- The bar at the back of a 250 kg cleaning robot, by which people push it when it is switched off.
- Datum: the rearmost point of the bar's own centre line, in the middle of the robot, 1,054 mm above the floor.
- Two horizontal mild-steel stays carry it, 205 mm to each side. They meet it 81 mm in front of the datum and 11 mm lower.
- The robot's rounded rim, with a light strip on it, lies in front: 52 mm ahead of the datum in the middle, about 79 mm at 150 mm to the side, 116 mm at 205 mm and 143 mm at 230 mm. Gloved hands must fit between, at least in the middle.
- Load: 400 N anywhere, in any direction.
- Wet gloves, detergent, knocks against door frames.
- 500 a year.

The bar has to follow a rounded rim and meet two stays further forward, so I make it one plain arc. A radius of 298 mm passes through the datum and both joints, in a plane tilted by 7.5°. A single radius can be rolled from straight tube without a bending former.

The tube is 28 mm across, a full grip. In the middle it leaves 52 - 14 = 38 mm for the fingers. Toward the stays the gap narrows, so the middle is the place to push.

Wall thickness comes from 400 N halfway between the stays: 400 x 410 / 4 = 41 N m. A wall of 1.5 mm gives 41,000 / 786 = 52 MPa, well under the 235 MPa of S235. The steel welds to the stays, and they are painted together.

The arc runs on to 59° each side, past the stays, but the corners are no place to hold: the tube clears the rim by only about 12 mm at the stays and 7 mm at the ends, too little for fingers. Before the bar is made, the arc should be cut back to 52° each side, just past the stays' welds, so that nothing there invites a hand. The open ends take bought plugs.

CAD program (CadQuery, mm):

```python
"""Handle."""

import math
import cadquery as cq

HANDLE_D = 28
HANDLE_WALL = 1.5
HANDLE_R = 298
HANDLE_ANGLE = 59


def polar(r, angle, at=(0, 0)):
    return at[0] + r * math.cos(math.radians(angle)), at[1] + r * math.sin(math.radians(angle))


def make_handle():
    """Origin at its crest, in its own plane."""
    end = cq.Plane(
        origin=(*polar(HANDLE_R, -90 - HANDLE_ANGLE, (0, HANDLE_R)), 0),
        xDir=(*polar(1, -90 - HANDLE_ANGLE), 0),
        normal=(*polar(1, -HANDLE_ANGLE), 0),
    )
    return (
        cq.Workplane(end)
        .circle(HANDLE_D / 2)
        .circle(HANDLE_D / 2 - HANDLE_WALL)
        .revolve(2 * HANDLE_ANGLE, (-HANDLE_R, 0, 0), (-HANDLE_R, -1, 0))
    )


result = make_handle()
```
